At a robot's hip and knee, a cable comes along the outside of a round drive, bends over its rear edge and plugs in behind. Blows and hands must not reach it there.

- The drive is 82 mm across, with a flat rear face, the datum.
- Plug and cable clip stand up to 5.8 mm above that face.
- The cable is up to 6.4 mm thick. It arrives parallel to the drive's axis, 46.5 mm from it at the hip and 51 mm at the knee.
- Two M2 threads, opposite each other and 39.1 mm from the axis, may be used. They begin 8 mm below the face and are 5 mm deep. Over each, the rear face has a screw pocket 4.4 mm wide and 4 mm deep, open to the side, which the cap must bridge.
- At the knee the cable stands at right angles to the line through these threads. At the hip it stands 4.8 degrees, or 3.9 mm, off that middle, to opposite sides on the two legs.
- It must come off with a hex key for service.
- 16,000 a year, indoors.

The outline follows from the cable: a round cover over the drive, drawn out to a nose where the cable comes up. The nose has a 9 mm radius about a point 47 mm from the axis, which covers both cable positions. A tongue runs 8 mm down beside the drive and shields the bend.

It is injection-moulded in PC-ABS with a 1.6 mm wall, and left unpainted. At 10 mm high it has 8.4 mm of room inside, over plug and clip at 5.8.

The two screws lie almost under the rim, so their heads sit in wells that open to the side, on seats 2 mm above the drive. M2 x 14 screws reach 4 mm into the threads. A 32 mm disc is raised by 0.7 mm in the middle, and is hollowed from below to keep the wall even.

CAD program (CadQuery, mm):

```python
"""Large cable cap."""

import math
import cadquery as cq

DRAFT = 1.5
CAP_HEAD = 3.8  # ISO 4762
D = 82  # of the drive
NOSE, TIP, HEIGHT, TONGUE = 47, 9, 10, 8  # nose: from the axis, radius; height; tongue beside the drive
PANEL_HEIGHT = 0.7
CAP_WALL = 1.6
CAP_BOSS = 32  # raised as high in the middle of a large cable cap


def polar(r, angle):
    return r * math.cos(math.radians(angle)), r * math.sin(math.radians(angle))


def drop(z, less):
    """The drop-shaped outline of a cable cap, nose to +X."""
    radius = D / 2 - 1.5
    angle = math.degrees(math.acos((radius - TIP) / NOSE))
    back = [polar(radius - less, a) for a in (angle, 180, -angle)]
    front = [(NOSE + x, y) for x, y in (polar(TIP - less, a) for a in (-angle, 0, angle))]
    return (
        cq.Workplane("XY", origin=(0, 0, z))
        .moveTo(*back[0])
        .threePointArc(back[1], back[2])
        .lineTo(*front[0])
        .threePointArc(front[1], front[2])
        .close()
        .val()
    )


def cable_cap_body(wall=0):
    outlines = [
        drop(-TONGUE - wall, wall - 0.3),
        drop(HEIGHT - 3 - wall / 2, wall + 0.3),
        drop(HEIGHT - wall, wall / 2 + 4),
    ]
    return cq.Workplane(obj=cq.Solid.makeLoft(outlines, True))


def cable_cap_screws(z=0):
    r = (D - CAP_HEAD) / 2
    return cq.Workplane("XY", origin=(0, 0, z)).pushPoints([(0, r), (0, -r)])


def make_cable_cap():
    """Lies on a drive's rear cover, over plugs and cable."""
    cap = cable_cap_body().cut(cable_cap_body(CAP_WALL))
    below = (
        cq.Workplane("XZ")
        .polyline([(-60, 0), (D / 2 + 0.3, 0), (D / 2 + 1.3, -12), (-60, -12)])
        .close()
        .extrude(300, both=True)
    )
    cap = cap.cut(below)

    bosses = cable_cap_screws().circle(7.4 / 2).extrude(12, taper=-DRAFT)
    cap = cap.union(bosses.intersect(cable_cap_body(CAP_WALL / 2)))
    cap = cap.union(cable_cap_screws().circle(4.6 / 2).extrude(2, taper=DRAFT))
    cap = cap.cut(cable_cap_screws(2).circle(4.8 / 2).extrude(12, taper=-DRAFT))
    cap = cap.cut(cable_cap_screws().circle(2.3 / 2).extrude(3))

    panel = cq.Workplane("XY", origin=(0, 0, HEIGHT)).circle(CAP_BOSS / 2).extrude(PANEL_HEIGHT, taper=30)
    recess = (
        cq.Workplane("XY", origin=(0, 0, HEIGHT - CAP_WALL))
        .circle(CAP_BOSS / 2 - CAP_WALL)
        .extrude(PANEL_HEIGHT, taper=30)
    )
    return cap.union(panel).cut(recess)


result = make_cable_cap()
```
